Top and bottom of each guard door on a robot cell need a cross-member that also keeps the door shut. It spans 534 mm between two 40 mm square stiles, each of which sends one M8 screw into the middle of its end, 22 mm deep. The door's 6 mm clear pane stands in the middle of the member's depth and needs up to 10 mm of grip. A magnet, 8 mm in diameter and 12 mm long, must face the steel stand behind the door, 220 mm from the member's middle toward the handle, and pull with about 17 N without touching the steel. The door weighs 17 kg and is opened many times a shift. Yearly need: 240.

Pane, screws and magnet can all be served by one length of 40 mm slotted profile in 6063-T6, the same depth as the stiles. Its 6.5 mm slot takes the 6 mm pane with 10 mm of depth, so no beading is needed.

The profile's central bore is 6.8 mm, the right size to tap M8. Each end is threaded 25 mm deep, 3 mm more than the screw reaches.

For the magnet, an 8.1 mm flat-bottomed hole goes 12.3 mm in from the rear face. It cuts through the slot's lips and ends 2.3 mm inside the core, so the bonded magnet is held at both its front and its back. It sits 0.3 mm below the surface, which keeps it from striking the steel when the door closes.

The same piece serves top and bottom of both doors. Sawing, two threads and one hole complete it.

The model, in CadQuery:

```python
"""Door rail."""

import cadquery as cq

STAND_W = 1240
PROFILE, PROFILE_R, PROFILE_BORE = 40, 3, 6.8
SLOT_W, SLOT_LIP, SLOT_ROOM, SLOT_DEPTH, SLOT_FLOOR = 6.5, 3, 18, 10, 9
DOOR_GAP = 4
MAGNET_D, MAGNET_H, MAGNET_AT, MAGNET_GAP = 8, 12, -220, 0.3  # a door opens with about 30 N
DOOR_W = STAND_W / 2 - 1.5 * DOOR_GAP


def profile(length):
    """Guard profile along z, centred; -y is the outside of the guard."""
    top, flank = PROFILE / 2, (SLOT_ROOM - SLOT_FLOOR) / 2
    half = [(SLOT_W / 2, top), (SLOT_W / 2, top - SLOT_LIP), (SLOT_ROOM / 2, top - SLOT_LIP), (SLOT_ROOM / 2, top - SLOT_DEPTH + flank), (SLOT_FLOOR / 2, top - SLOT_DEPTH)]
    slot = (
        cq.Workplane("XY")
        .polyline([*half, *[(-x, y) for x, y in half[::-1]]])
        .close()
        .extrude(length / 2, both=True)
    )
    piece = (
        cq.Workplane("XY")
        .box(PROFILE, PROFILE, length)
        .edges("|Z")
        .fillet(PROFILE_R)
        .faces(">Z")
        .workplane(origin=(0, 0, 0))
        .hole(PROFILE_BORE)
    )
    for a in (0, 90, 180, 270):
        piece = piece.cut(slot.rotate((0, 0, 0), (0, 0, 1), a))
    return piece


def guard_rail(length):
    piece = profile(length)
    for end in (">Z", "<Z"):
        piece = piece.faces(end).workplane(origin=(0, 0, 0)).hole(8, 25)
    return piece


magnet_hole = (
    cq.Workplane("XZ", origin=(0, PROFILE / 2, MAGNET_AT))
    .circle((MAGNET_D + 0.1) / 2)
    .extrude(MAGNET_H + MAGNET_GAP)
)

result = guard_rail(DOOR_W - 2 * PROFILE).cut(magnet_hole)
```
